- Carries the user's air and water valves, up to 10 kg, on top of a robot's forearm.
- Datum: midway between the two rear screws.
- Rear support: a machined pad with two M10 threads, 80 mm apart across the arm.
- Front support, 528 mm ahead and in the same plane: a block 63.5 mm long and 101.6 mm wide, with two M10 screws 80 mm apart.
- Valve fixings, for M6: pairs 50 mm apart across the arm, at 174, 289 and 439 mm.
- The forearm swings and stops hard; allow three times the weight.
- Oil mist and weld spatter.
- Yearly need: 1,000.

Both supports lie in one plane, so a flat plate does the job without a bend. It is laser-cut from 6.35 mm S235 and powder-coated. All ten holes come with the outline: four of 11 mm for the supports and six of 6.6 mm for the valves.

The plate is 110 mm wide, which covers the front block and leaves 9.5 mm of steel beside the support holes. It is 596 mm long, running 24 mm past the rear screws and 44 mm past the front ones, so that the whole block is covered.

Bending sets the thickness. With 10 kg in the middle of the 528 mm span, the section through a pair of valve holes sees 13 N m / 650 mm³ = 20 MPa, and 60 MPa at three times the weight. The plate sags about 0.6 mm at rest, which valves do not mind. Corners are rounded to 6 mm.

CAD program (CadQuery, mm):

```python
"""Top plate. The origin is the middle of its underside, with x toward the front; the brief's datum, midway between the rear screws, lies at x = -274."""

import cadquery as cq

CLEAR = {3: 3.4, 4: 4.5, 5: 5.5, 6: 6.6, 8: 9, 10: 11, 12: 13.5, 16: 17.5, 20: 22}  # ISO 273
PLATE = 6.35
TOP_L, TOP_W, TOP_REAR, TOP_FRONT, TOP_HOLES = 596, 110, -274, 254, 80

result = (
    cq.Workplane("XY")
    .box(TOP_L, TOP_W, PLATE, centered=(True, True, False))
    .edges("|Z")
    .fillet(6)
    .faces(">Z")
    .workplane(origin=(0, 0, 0))
    .pushPoints([(x, y) for x in (TOP_REAR, TOP_FRONT) for y in (-TOP_HOLES / 2, TOP_HOLES / 2)])
    .hole(CLEAR[10])
    .faces(">Z")
    .workplane(origin=(0, 0, 0))
    .pushPoints([(x, y) for x in (-100, 15, 165) for y in (-25, 25)])
    .hole(CLEAR[6])  # for the user's valves
)
```
